Rain must stay out of a drone's battery bay. The bay's opening has a raised edge 8 mm high, and a thin formed lid closes over it. Between lid and roof we need a seal. One per aircraft, 100 a year.

Measure along the roof from the front of the lid's rim; the roof falls 14° toward the back. The rim's outline is 109 mm to each side at the front, with 16 mm corners, and 121 mm at the back, 300 mm along, with 24 mm corners. A tongue for the fastener, 36 mm wide with 12 mm corners, runs on to 324 mm. The lid's wall is 1.2 mm thick. At the fastener it stops 2 mm above the roof; elsewhere it presses only lightly. The fastener's hole in the roof is 311 mm along; with the lid shut, a collar and a spacer 12 mm across close round it.

The raised edge's foot spans 32 to 282 mm and 102 mm to each side. Some water will get past the seal, and must find a way out. -20 to 55 °C.

A light, thin lid can't squeeze a hard seal, so I use soft closed-cell EPDM foam, which doesn't soak up water. It is flat and only 100 are needed, so the laser cuts it from sheet without a die. The foam must have no neoprene or PVC blended in: under the laser they give off hydrogen chloride, which is poisonous.

**Thickness:** 3 mm. At the fastener's 2 mm gap it is squeezed by a third. Further away it gets much less, so this seal slows the rain and the raised edge stops it.

**Width:** 6 mm, from 1 mm outside the rim to 5 mm inside. Across the back, beside the tongue, it is 7.2 mm, from 1.2 mm outside to 6 mm inside. The 1.2 mm wall stays on it even if the lid sits a little off. Inside, a gutter of about 3 mm or more remains beside the raised edge.

**Path:** it follows the whole rim and goes round the tongue too, so the fastener's hole lies within the seal.

**Drain:** a 6 mm gap at the tongue's end, the lowest point. Water that gets in runs round the raised edge and leaves there.

The part in CadQuery (millimetres):

```python
"""Lid gasket. Runs under the lid's whole rim, round the tongue too. A gap at its lowest point drains the gutter round the coaming."""

import cadquery as cq

GUTTER_DRAIN = 6
LID_LENGTH = 300
LID_HALF_FRONT = 109
LID_HALF_REAR = 121
GASKET_T = 3
GASKET_WIDTH = 6
GASKET_MARGIN = 1
TONGUE_END = 324
TONGUE_WIDTH = 36


def lid_section(inset):
    front, rear = inset, LID_LENGTH - inset * 1.2
    half_front, half_rear = LID_HALF_FRONT - inset, LID_HALF_REAR - inset
    return (
        cq.Workplane("XY")
        .polyline([(rear, half_rear), (front, half_front), (front, -half_front), (rear, -half_rear)])
        .close()
        .extrude(GASKET_T)
        .edges("|Z and >X")
        .fillet(24 - inset)
        .edges("|Z and <X")
        .fillet(16 - inset)
    )


def tongue_section(inset):
    return (
        cq.Workplane("XY")
        .center(TONGUE_END - TONGUE_WIDTH, 0)
        .rect(2 * (TONGUE_WIDTH - inset), TONGUE_WIDTH - 2 * inset)
        .extrude(GASKET_T)
        .edges("|Z")
        .fillet(12 - inset)
    )


outer = -GASKET_MARGIN
inner = GASKET_WIDTH - GASKET_MARGIN

drain = (
    cq.Workplane("XY")
    .center(TONGUE_END, 0)
    .rect(2 * GASKET_WIDTH, GUTTER_DRAIN)
    .extrude(GASKET_T)
)

gasket = (
    lid_section(outer)
    .union(tongue_section(outer))
    .cut(lid_section(inner))
    .cut(tongue_section(inner))
    .cut(drain)
)

result = gasket
```
